One shaft drives both the blade of a meat saw and its grinder. Distances run along the shaft from the middle of the band wheel.

- Band wheel: bore 20 mm, hub 26 mm long, held by an end bolt. The blade pulls it up with 900 N.
- Two 6004 bearings (20 × 42 × 12), from 37 to 49 and from 73 to 85, with a loose sleeve between them and another up to the wheel. They go on from the wheel's end.
- Belt pulley: middle at 122, bore 20, hub 26 long. The belt pulls down with about 400 N.
- Grinder coupling: bore 20, from 139 onwards. It must float by 0.2 mm, to forgive misalignment. The grinder's own shaft starts at 164.
- All three are held by 5 × 5 × 20 keys, which pass 15 Nm at 359 rpm.
- 1,200 a year.

The worst bending is at the first bearing: 900 N × 43 mm = 39 Nm, or 49 MPa in a 20 mm shaft. C45 steel carries that with plenty in hand, so the 20 mm bores decide the diameter.

The shaft is turned against a tailstock, 174.5 mm long. The bearing seat is 20.01 mm for a light press. The wheel's end is 19.97 mm, so bearings slide over it freely. The coupling's end is 19.8 mm, which gives the 0.2 mm of float, and stops 2 mm short of the grinder's shaft.

A 26 mm collar between second bearing and pulley locates both. A circlip groove holds the pulley from the other side. The wheel's end stops 0.5 mm inside the hub, so the M8 end bolt clamps hub, sleeves and bearings against the collar.

Three milled key seats are 3 mm deep. The 2 mm of key left in the hub sees 1,500 N / (15 × 2) = 50 MPa.

The part in FreeCAD (millimetres):

```python
"""Drive shaft, along z. Its z = 0 lies 21 mm from the band wheel's middle, toward the grinder."""

import FreeCAD as App
import Part
from FreeCAD import Vector

BLADE_X = -21
HUB_L = 26
BELT_X = 101
SHAFT = [(0, -33.5), (19.97, 14), (20.01, 64), (26, BELT_X - HUB_L / 2), (19.97, 117), (19.8, 141)]  # diameter and end: wheel, bearings, collar, pulley, coupling
SHAFT_GROOVE = (19, BELT_X + HUB_L / 2, 1.3)  # DIN 471 20: diameter, start, width
KEY = 5
KEY_L = 20
KEY_DEPTH = 3
KEY_X = (BLADE_X, BELT_X, 130)


def turned(points):
    """Revolves (radius, height) points about z."""
    outline = Part.makePolygon([Vector(r, 0, z) for r, z in [*points, points[0]]])
    return Part.Face(outline).revolve(Vector(0, 0, 0), Vector(0, 0, 1), 360)


PITCH = {4: 0.7, 5: 0.8, 6: 1, 8: 1.25, 10: 1.5}


def tapped(z, d, depth):
    """A blind thread going up from z, with its tap drill four pitches deeper."""
    r, end = (d - PITCH[d]) / 2, z + depth + 4 * PITCH[d]
    return turned([(0, z), (d / 2, z), (d / 2, z + depth), (r, z + depth), (r, end), (0, end + 0.36 * r)])


def stepped(steps, chamfer=0.5):
    """The outline of a shaft from (diameter, end) steps, chamfered at both ends."""
    line = [(d / 2, z) for (_, z0), (d, z1) in zip(steps, steps[1:]) for z in (z0, z1)]
    (r0, z0), (r1, z1) = line[0], line[-1]
    return [(0, z0), (r0 - chamfer, z0), (r0, z0 + chamfer), *line[1:-1], (r1, z1 - chamfer), (r1 - chamfer, z1), (0, z1)]


def groove(d, start, width, out=20):
    base = Vector(0, 0, start)
    return Part.makeCylinder(out, width, base).cut(Part.makeCylinder(d / 2, width, base))


def keyway(z):
    """A round-ended slot along z, centred at height z."""
    x, r, h = 10 - KEY_DEPTH, KEY / 2, (KEY_L - KEY) / 2
    a, b = Vector(x, r, z + h), Vector(x, -r, z + h)
    c, d = Vector(x, -r, z - h), Vector(x, r, z - h)
    outline = Part.Wire([
        Part.Arc(a, Vector(x, 0, z + h + r), b).toShape(),
        Part.LineSegment(b, c).toShape(),
        Part.Arc(c, Vector(x, 0, z - h - r), d).toShape(),
        Part.LineSegment(d, a).toShape(),
    ])
    return Part.Face(outline).extrude(Vector(KEY_DEPTH + 1, 0, 0))


SHAFT_THREAD = 17

result = turned(stepped(SHAFT)).cut(groove(*SHAFT_GROOVE))
for z in KEY_X:
    result = result.cut(keyway(z))
result = result.cut(tapped(SHAFT[0][1], 8, SHAFT_THREAD))

Part.show(result)
```
